- 400 a year, two per machine.
- The bar joins the front edges of two side plates on a placing head and carries a vacuum sensor block between them.
- Datum: midway between the plates, on their front edges, at the height of their screw holes.
- The plates are 6 mm thick, centred at x = ±67, each with an M3 thread at z = 0.
- The sensor block is 124 mm wide, 14 mm deep and weighs 60 g. It lies behind the bar from z = -3 to 27, with M3 threads at x = -32, 0 and 32, z = 3.
- The head accelerates at 10 m/s².
- Air tubes enter the block from above and must stay free.

The block pulls with only 0.06 x 10 = 0.6 N, so a flat strip is enough. In 3 mm aluminium, 20 mm high, it bends about 0.01 mm over the 134 mm between its end screws.

Everything lies in one plane, so the bar is laser-cut from 5052 sheet with no folds, tumbled and anodised. It is 144 mm long, 2 mm past the outer face of each plate. Two 3.4 mm holes take the plates' screws and three more take the block's, 3 mm above the middle. That leaves 5.3 mm of metal above them. The bar ends at z = 10, below the top of the block, so the tubes stay clear.

The part in build123d (millimetres):

```python
"""Tie bar."""

from collections import namedtuple
from build123d import *

HOME = Location()
FACING = {"+Z": (0, 0, 0), "-Z": (180, 0, 0), "+X": (0, 90, 0), "-X": (0, -90, 0), "+Y": (-90, 0, 0), "-Y": (90, 0, 0)}
CLEARANCE = {2: 2.4, 2.5: 2.9, 3: 3.4, 4: 4.5, 5: 5.5, 6: 6.6, 8: 9}  # ISO 273, medium
COUNTERBORE = {2.5: 5.2, 3: 6.5, 4: 8.2, 5: 9.5, 6: 11, 8: 15}
Screws = namedtuple("Screws", "standard d length places")


def pm(half, mid=0):
    """The two values that lie half to each side of mid."""
    return (mid - half, mid + half)


def row(count, pitch, mid=0):
    return [mid + (k - (count - 1) / 2) * pitch for k in range(count)]


def grid(first, second):
    return [(a, b) for a in first for b in second]


def spots(face, level, points=((0, 0),)):
    """Places on the face that looks that way at that level, with z outward; points are the other two coordinates."""
    k = "XYZ".index(face[1])
    return [Location((*p[:k], level, *p[k:]), FACING[face]) for p in points]


def within(frames, places):
    return [frame * place for frame in frames for place in places]


def buttons(d, length, face, level, points=((0, 0),)):
    return Screws("ISO7380", d, length, spots(face, level, points))


PLATE_X = (-76, 70)
PLATE_Y = (27, 35)
CHEEK_T = 6
CHEEK_Y = (-36, PLATE_Y[0])
CHEEK_X = pm(PLATE_X[1] - CHEEK_T / 2)
TIE_BAR = (140, 3, 20)
TIE_BAR_Z = 89
TIE_BAR_SCREWS = buttons(3, 8, "-Y", CHEEK_Y[0] - TIE_BAR[1], grid(CHEEK_X, [TIE_BAR_Z]))
FILTER_SCREWS = buttons(3, 8, "-Y", CHEEK_Y[0] - TIE_BAR[1], grid(row(3, 32), [TIE_BAR_Z + 3]))
UNDER = (Align.CENTER, Align.CENTER, Align.MAX)
CUT = Mode.SUBTRACT


def holes(places, d, depth):
    with Locations(*places):
        Cylinder(d / 2, depth, align=UNDER, mode=CUT)


def seen_from(at, places, frames=(HOME,)):
    return within([at.inverse()], within(frames, places))


def clear(screws, at=HOME, frames=(HOME,), sink=0):
    """Clearance holes for these screws in the piece that lies at that place; sink is the length of the counterbore."""
    places = seen_from(at, screws.places, frames)
    holes(places, CLEARANCE[screws.d], screws.length)
    if sink:
        holes(within(places, [Pos(0, 0, sink)]), COUNTERBORE[screws.d], sink)


at = Pos(0, CHEEK_Y[0], TIE_BAR_Z)
with BuildPart() as bar:
    with BuildSketch(Plane.XZ):
        RectangleRounded(TIE_BAR[0] + 4, TIE_BAR[2], 2)
    extrude(amount=TIE_BAR[1])
    clear(TIE_BAR_SCREWS, at)
    clear(FILTER_SCREWS, at)

result = bar.part
```
